Two of these close the ends of a small air-driven rack piston, 600 a year. Take the 20 mm bore's axis in the joint face as datum. The housing's end reaches 20 mm to the front, 31 mm to the rear, 18 mm down and 32 mm up, of which the top 14 mm are a leg that needs no cover; it has four M4 threads, 15 mm to front and rear and 7 mm up and down, and an O-ring in a 24 mm recess. Each cap lets air in at up to 0.7 MPa, from an M5 elbow with flow control that must sit on the rear side. It also carries an M8 x 10 stop screw on the axis, which the fitter turns from outside to set the end of the piston's travel. An all-round nylon patch on the screw locks it and seals its thread. One design has to serve both ends.

Air, stop screw and four fixing screws have to share a small plate without meeting. It is milled from 6061-T6, 10 mm thick, and painted outside.

The stop screw takes the axis, with its thread through the whole thickness. The air therefore enters through a 3.5 mm hole 7.5 mm behind the axis. That leaves 1.75 mm of metal beside the stop screw's thread and still opens inside the 20 mm bore. A 4.2 mm drilling from the rear edge meets it and ends in the M5 port. It runs at mid-height, between the two rear screws.

At 0.7 MPa over the 24 mm recess the cap is pushed off with 0.7 x 452 = 316 N, or 79 N a screw. The heads sink 4.5 mm and leave 5.5 mm of metal under them.

The cap is the same above and below its middle, so it fits the other side when turned upside down, with its port still at the rear. The outer long edges are bevelled by 6 mm.

The part in CadQuery (millimetres):

```python
"""Wrist cap."""

import cadquery as cq

PITCH = {3: 0.5, 4: 0.7, 5: 0.8, 6: 1, 8: 1.25, 10: 1.5, 12: 1.75}
CLEAR = {3: 3.4, 4: 4.5, 5: 5.5, 6: 6.6, 8: 9, 10: 11, 12: 13}
HEAD_ROOM = {4: 8, 5: 10, 6: 11, 8: 15}
WRIST_Y = (-35, 16)
WRIST_H = 36
RACK_Y = -15
BUMPER_D = 8
END_CAP_T, END_CAP_BEVEL, END_CAP_ROOM, END_CAP_ROOM_Y = 10, 6, 3.5, 7.5
END_CAP_SCREWS = [(y, z) for y in (-15, 15) for z in (-7, 7)]


def make_wrist_cap():
    """Its origin is on the rack's axis, in its inner face; air comes in at its rear edge."""
    h, (front, rear) = WRIST_H / 2, (y - RACK_Y for y in WRIST_Y)
    inner = cq.Workplane("YZ")
    outer = cq.Workplane("YZ", origin=(END_CAP_T, 0, 0))
    rear_edge = cq.Workplane("XZ", origin=(END_CAP_T / 2, rear, 0))
    return (
        cq.Workplane("XZ", origin=(0, rear, 0))
        .polyline([
            (0, -h),
            (END_CAP_T - END_CAP_BEVEL, -h),
            (END_CAP_T, END_CAP_BEVEL - h),
            (END_CAP_T, h - END_CAP_BEVEL),
            (END_CAP_T - END_CAP_BEVEL, h),
            (0, h),
        ])
        .close()
        .extrude(rear - front)
        .copyWorkplane(outer)
        .pushPoints(END_CAP_SCREWS)
        .cboreHole(CLEAR[4], HEAD_ROOM[4], 4.5)
        .copyWorkplane(inner)
        .circle(BUMPER_D / 2)
        .cutBlind(END_CAP_T)
        .copyWorkplane(inner)
        .moveTo(END_CAP_ROOM_Y, 0)
        .circle(END_CAP_ROOM / 2)
        .cutBlind(END_CAP_T - 3)
        .copyWorkplane(rear_edge)
        .circle(5 / 2)
        .cutBlind(6)
        .copyWorkplane(rear_edge)
        .circle((5 - PITCH[5]) / 2)
        .cutBlind(rear - END_CAP_ROOM_Y)
    )


result = make_wrist_cap()
```
